Side guides on a carton conveyor are set in and out by hand to suit the carton, and each guide is held by four rods like the one wanted here. Across the conveyor, measured from its middle, a Ø18 post stands at 292 with a cross slot 10.2 high for the rod, and an M6 knob clamps down on the rod from the post's top. The guide is a bar 12 thick with M6 threads 12 deep, and weighs 5.2 kg. Its inner face must be adjustable from 216 to 160. Cartons push it along the rods, indoors. Sixteen to a cell and thirty cells make 480 a year.

The rod slides through a slot and is clamped on its bare surface, where paint or plating would scrape off. It is therefore turned from stainless 303, which cuts freely and needs no coating.

A Ø10 shank suits the 10.2 slot. One end has an M6 thread 8 long behind a 4.6 relief, so the shoulder pulls up flat against the guide.

The length follows from the narrow setting. There the guide's outer face is at 172, and a 130 shank reaches 302, just past the post's far side at 301. The knob always finds a full rod under it.

At that setting each rod carries a quarter of the guide, 13 N, about 117 mm out from the post. That bends it with 1.5 N m, or 15 MPa.

CAD program (CadQuery, mm):

```python
"""Guide rod. Z runs along it, away from the conveyor's middle, from 0 at the shoulder that meets the guide's outer face."""

import cadquery as cq

LEAD = 0.5

GUIDE_ROD_D = 10

result = (
    cq.Workplane("XY", origin=(0, 0, -10))
    .circle(6 / 2)
    .extrude(8)
    .faces("<Z")
    .chamfer(LEAD)
    .faces(">Z")
    .workplane()
    .circle(4.6 / 2)
    .extrude(2)
    .faces(">Z")
    .workplane()
    .circle(GUIDE_ROD_D / 2)
    .extrude(130)  # long enough to close the lane to a carton's width
    .faces(">Z")
    .chamfer(LEAD)
)
```
